Between a camera track and each of its support arms there is a removable link, fitted by hand without tools. Above it is the 14 mm thick edge of an aluminium block and below it the arm's steel stud, each with a 3/8-16 hole 15 mm deep; the stretched arm bends the link with 15.3 N m. It should follow the 5/8 inch pattern of lighting spigots and stand up to wear and damp, and 2,000 are needed a year.

With the same threaded hole at both ends, a symmetrical piece can go in either way round. I turn it from free-cutting steel and plate it all over with nickel and chrome. Left bare, the threads would rust in the damp and could seize in the aluminium block, so they are plated too, and their pitch diameter is cut undersize by four times the plating's thickness.

Each end has a 3/8-16 stud 12.5 mm long, which stays clear of the bottom of a 15 mm hole. A relief 7.4 mm in diameter behind the thread lets the shoulder seat fully. That matters: bent by itself, the relief would see 15,300 / 40 = 380 MPa, close to yield. With the 13.5 mm shoulder tight against the block, the moment becomes a pull of about 15,300 / 6.75 = 2.3 kN over 43 mm², or 53 MPa. The shoulder is also about as wide as the block's edge, so it does not overhang.

The body is 50 mm long, with 15.9 mm bands beside a central flange and 13.5 mm waists beyond them. The flange is 18 mm across and knurled, for tightening by hand.

The model, in CadQuery:

```python
"""Spigot. A 5/8 inch double spigot with a 3/8-16 stud at each end."""

import cadquery as cq

UNC38 = 9.525, 25.4 / 16
SPIGOT_D, SPIGOT_WAIST = 15.9, 13.5  # 5/8 inch lighting spigot
SPIGOT_L, SPIGOT_FLANGE, SPIGOT_FLANGE_Z, SPIGOT_BAND = 50, 18, 25, 4
SPIGOT_STUD = 12.5
SPIGOT_RELIEF = (7.4, 2.65)

step = (SPIGOT_D - SPIGOT_WAIST) / 2
middle = cq.Workplane("XY", origin=(0, 0, SPIGOT_FLANGE_Z))
band = middle.cylinder(3 * SPIGOT_BAND + 2 * step, SPIGOT_D / 2).edges("%CIRCLE").chamfer(step)
flange = middle.cylinder(SPIGOT_BAND, SPIGOT_FLANGE / 2)  # knurled
waist = cq.Workplane("XY").circle(SPIGOT_WAIST / 2).extrude(SPIGOT_L)

stud = (
    cq.Workplane("XY", origin=(0, 0, SPIGOT_L))
    .circle(SPIGOT_RELIEF[0] / 2)
    .extrude(SPIGOT_RELIEF[1])
    .faces(">Z")
    .workplane()
    .circle(UNC38[0] / 2)
    .extrude(SPIGOT_STUD - SPIGOT_RELIEF[1])
    .faces(">Z")
    .edges()
    .chamfer(1)
)

spigot = (
    waist.union(band)
    .union(flange)
    .union(stud)
    .union(stud.mirror("XY", (0, 0, SPIGOT_L / 2)))
)

result = spigot
```
